Two gears on a splined gearbox shaft must stay 100 mm apart, face to face, and this piece keeps them there. The shaft is 36 mm over its spline and turns at up to 1,900 r/min. Gears on the next shaft sweep past at 57 mm from this shaft's axis. Straight teeth make no steady end thrust, so the piece sees only the knocks of gear changing, in oil. The need is 200 a year.

Nothing here carries torque, so a plain sleeve of mild steel is enough. Drawn tube already has the right bore and outside, and only its two ends are faced, square and 100 mm apart.

The bore is 37 mm, which slides over the 36 mm spline with half a millimetre all round. The outside is 45 mm. That gives a 4 mm wall and a ring of 515 mm² against each gear, ample for the knocks of a gear change, and it stays 34 mm clear of the gears that sweep past.

Making the spacer part of a gear would mean turning a long hub from a much larger blank of gear steel. Extra circlips would mean more grooves in the shaft.

The model, in CadQuery:

```python
"""Gear spacer."""

import cadquery as cq

SPEED_W, SPEED_STEP, SPEED_MID = 14, 32, 17
CLUSTER_Z = (50, -48, 0)  # the low, middle and high pinions on the next shaft, measured along it from the high one; the gears on this shaft are placed to suit them
WHEEL_Z = [SPEED_MID + way * SPEED_STEP + z for way, z in zip((1, 0, -1), CLUSTER_Z)]
SPACER_D, SPACER_WALL, SPACER_L = 45, 4, WHEEL_Z[0] - WHEEL_Z[2] - SPEED_W

result = (
    cq.Workplane("XY")
    .circle(SPACER_D / 2)
    .circle(SPACER_D / 2 - SPACER_WALL)
    .extrude(SPACER_L / 2, both=True)
)
```
